A small servo for model aircraft needs a lid underneath. The lid closes the motor room, supports the control board and lets the cable out. The servo passes through a 41 x 20.5 mm opening.

Requirements, in mm from the middle of the underside, x toward the cable:
- Meets the case at z 4.6. The case's rim is 39.9 x 19.9, with a rebate of 38.7 x 18.7, 0.7 deep, running inside the four screw posts (radius 2.05).
- Four Ø2 screws from below at (±17.6, ±7.6). Their heads, Ø3.5 x 1.1, must not stand out.
- Board 36 x 16.2, underside at z 5, with parts and solder joints beneath. The case holds it down at x -15, 3.8 and 15, outside y ±7.3.
- Rubber cable relief at the +x end: neck 5.2 x 2.5, centred at z 2.55, 1.45 long between its shoulders. Above it a tongue on the case, 5 wide and 1 thick, reaches down to z 3.4.
- Dust must be kept out without a gasket.
- 50,000 a year.

A shallow tray in PBT-GF30, moulded in a plain two-plate tool, does all of this without slides.

A lip 0.6 mm thick and 0.6 mm high runs between the screw posts and enters the case's rebate with 0.1 mm of play a side. Dust has to turn a corner there, and the lip also lines up the two parts.

The screw heads sink into corner recesses 1.1 mm deep. Above each recess 3.5 mm of solid material carries the clamping force up to the seam.

Six thin ribs rise from the 1.2 mm floor to z 5, opposite the case's hold-down points. They touch the board only at its edges, which leaves the underside free for parts.

The cable relief drops into a notch open at the top, so it can be fitted with the cable already through it. The case's tongue then fills the notch above the neck and squeezes the neck by 0.4 mm, which holds the relief and keeps dust out. The wall there is about 1.35 mm, just under the neck's 1.45 mm.

CAD program (CadQuery, mm):

```python
"""Bottom cover."""

import math
import cadquery as cq

LENGTH = 40
WIDTH = 20
CORNER_R = 1.3
LOWER_SEAM = 4.6
CASE_L, CASE_W = 39.9, 19.9  # the case at its rim
WALL = 1.1
DRAFT = 0.5
SCREW_X = 17.6
SCREW_Y = 7.6
SCREW_HOLE_D = 2.3
POST_R = 2.05
RECESS_R, RECESS_DEPTH, BOTTOM_EDGE_R = 2, 1.1, 0.5
FLOOR = 1.2
RIB_T = 0.9
INSIDE_R = 0.35
LIP_PLAY = 0.1
LAP = 0.6
LAP_H = 0.6
DOWEL_X = 3.8
BOARD_Z = 5
LEDGE_XS = (-15, DOWEL_X, 15)
LEDGE_Y = 7.3
LEAD_Z = 2.55
NECK_W = 5.2
NECK_H = 2.5
SCREW_PLACES = [(sx * SCREW_X, sy * SCREW_Y) for sx in (-1, 1) for sy in (-1, 1)]


def level(z):
    return cq.Workplane("XY", origin=(0, 0, z))


def rounded_plan(length, width, radius):
    return cq.Sketch().rect(length, width).vertices().fillet(radius)


def room_plan(z, length, width, post_r=POST_R, corner_r=0.6):
    """The inside of a case part: a rectangle less the four screw posts."""
    x, y = length / 2, width / 2
    post_x, post_y = SCREW_X - post_r, SCREW_Y - post_r
    # Ends of the three arcs at one post
    corner = [
        (x, post_y - corner_r),
        (x - corner_r, post_y),
        (SCREW_X, post_y),
        (post_x, SCREW_Y),
        (post_x, y - corner_r),
        (post_x - corner_r, y),
    ]
    points = []
    for sx, sy in ((1, 1), (-1, 1), (-1, -1), (1, -1)):
        ordered = corner if sx * sy > 0 else corner[::-1]
        points += [(sx * px, sy * py) for px, py in ordered]
    plan = level(z).moveTo(*points[-1])
    for start, end in zip(points[::2], points[1::2]):
        plan = plan.lineTo(*start).tangentArcPoint(end, relative=False)
    return plan.close().val()


def drafted_room(length, width, post_r, start, end, angle=DRAFT, corner_r=0.6):
    """A room plan at height start, drawn up or down to end; its walls lean in by the angle."""
    lean = abs(end - start) * math.tan(math.radians(angle))
    plans = [
        room_plan(start, length, width, post_r, corner_r),
        room_plan(end, length - 2 * lean, width - 2 * lean, post_r + lean, corner_r - lean),
    ]
    return cq.Workplane(obj=cq.Solid.makeLoft(plans, True))


def bottom_tray(z):
    """The bottom cover's outside from the seam down to z, with its lower edge rounded."""
    return (
        level(LOWER_SEAM)
        .placeSketch(rounded_plan(LENGTH, WIDTH, CORNER_R))
        .extrude(z - LOWER_SEAM, taper=DRAFT)
        .faces("<Z")
        .edges()
        .fillet(BOTTOM_EDGE_R)
    )


def bottom_skin():
    """The bottom cover before it is hollowed, with a recess for a screw head at each corner."""
    recesses = (
        cq.Sketch()
        .rarray(2 * (SCREW_X + RECESS_R), 2 * (SCREW_Y + RECESS_R), 2, 2)
        .rect(4 * RECESS_R, 4 * RECESS_R)
        .reset()
        .vertices()
        .fillet(RECESS_R)
    )
    return (
        bottom_tray(0)
        .cut(level(0).placeSketch(recesses).extrude(LOWER_SEAM, taper=2 * DRAFT))
        .union(bottom_tray(RECESS_DEPTH))
    )


length, width = (size - 2 * (LAP + LIP_PLAY) for size in (CASE_L, CASE_W))
top, notch_floor = LOWER_SEAM + LAP_H, LEAD_Z - NECK_H / 2

# Lip, room and ribs under the board
lip = drafted_room(length, width, POST_R + LIP_PLAY, LOWER_SEAM, top, 10 * DRAFT)
room = (
    drafted_room(length - 2 * LAP, width - 2 * LAP, RECESS_R + 0.8, LOWER_SEAM, FLOOR)
    .faces("<Z")
    .edges()
    .fillet(INSIDE_R)
)
lip_room = (
    level(LOWER_SEAM)
    .placeSketch(rounded_plan(length - 2 * LAP, width - 2 * LAP, 0.4))
    .extrude(LAP_H)
)
ribs = (
    level(FLOOR)
    .pushPoints([(x, s * (LEDGE_Y + 0.8)) for x in LEDGE_XS for s in (-1, 1)])
    .rect(RIB_T, 1.6)
    .extrude(BOARD_Z - FLOOR, taper=DRAFT)
)
cover = bottom_skin().union(lip).cut(room).cut(lip_room).union(ribs)

# Notch for the strain relief
notch = (
    cq.Workplane("YZ", origin=(LENGTH / 2, 0, 0))
    .polyline([
        (-NECK_W / 2, notch_floor),
        (NECK_W / 2, notch_floor),
        (NECK_W / 2 + 0.05, top),
        (-NECK_W / 2 - 0.05, top),
    ])
    .close()
    .extrude(-2 * WALL)
)
cover = cover.cut(notch)

for x, y in SCREW_PLACES:
    cover = cover.cut(
        cq.Workplane(
            obj=cq.Solid.makeCone(
                SCREW_HOLE_D / 2 - 0.05,
                SCREW_HOLE_D / 2,
                LOWER_SEAM - RECESS_DEPTH,
                cq.Vector(x, y, RECESS_DEPTH),
            )
        )
    )

result = cover
```
